- The front window of a robot cell in a public kiosk. It gives a clear view without posts, and keeps hands out. 120 a year.
- It follows the front and both corners of the worktop: 1500 mm wide, corner radius 175 mm. On each side it ends 285 mm behind the front, where a door begins.
- Held in a channel below and one above, each 6.8 mm wide and 10.5 mm deep. Their outer legs are 1.5 mm thick and flush with the worktop's edge.
- Channel floors are 875.5 mm apart, ±1 mm from the frame.
- A person may push on the middle with 100 N; it must not break or leave the channels.
- 15 to 35 °C, cleaned daily with mild detergent.

One pane without joints gives the clear view, so the material has to bend at the corners. Acrylic does, and it weighs about 12 kg here, half of what glass would. I cut it flat by laser and bend both corners hot over a form, to 167.5 mm inside.

It is 6 mm thick, which leaves 0.8 mm in the channel for sealant and the sheet's tolerance. That takes extruded sheet, which holds ±5%, or 0.3 mm; cast sheet may be 1 mm over and would not go in. Height is 873 mm. Of the 2.5 mm left over, 1.2 mm is growth over 20 K (873 x 0.00007 x 20) and the rest is for the frame. The upper edge still sits 8 mm deep.

The weak point is stiffness. By plate theory 100 N in the middle bows it about 20 mm, with a stress near 6 MPa. That pulls the edges in by only about 1 mm, so it should stay in its channels, but it needs a push test.

CAD program (CadQuery, mm):

```python
"""Glazing. The worktop's front edge is at y = -725, and z = 0 is the pane's lower edge."""

import cadquery as cq

SIDE, CORNER = 750, 175
FRONT = -725
COUNTER = 1090
CEILING = 1970
SHEET = 1.5
DECK = COUNTER + SHEET
GLASS = 6
GLASS_ROOM = 2.5  # for the frame's tolerance and 1.2 of growth in 20 K
GLASS_END = -440


def wrap_block(inset, end, height):
    """A solid block with two round front corners, inset from the worktop's outline."""
    x, y, r = SIDE - inset, FRONT + inset, CORNER - inset
    return (
        cq.Workplane("XY", origin=(0, y, 0))
        .box(2 * x, end - y, height, centered=(True, False, False))
        .edges("|Z and <Y")
        .fillet(r)
    )


def make_glazing():
    height = CEILING - DECK - 2 * SHEET - GLASS_ROOM
    outside = wrap_block(SHEET, GLASS_END, height)
    inside = wrap_block(SHEET + GLASS, GLASS_END, height)
    return outside.cut(inside)


result = make_glazing()
```
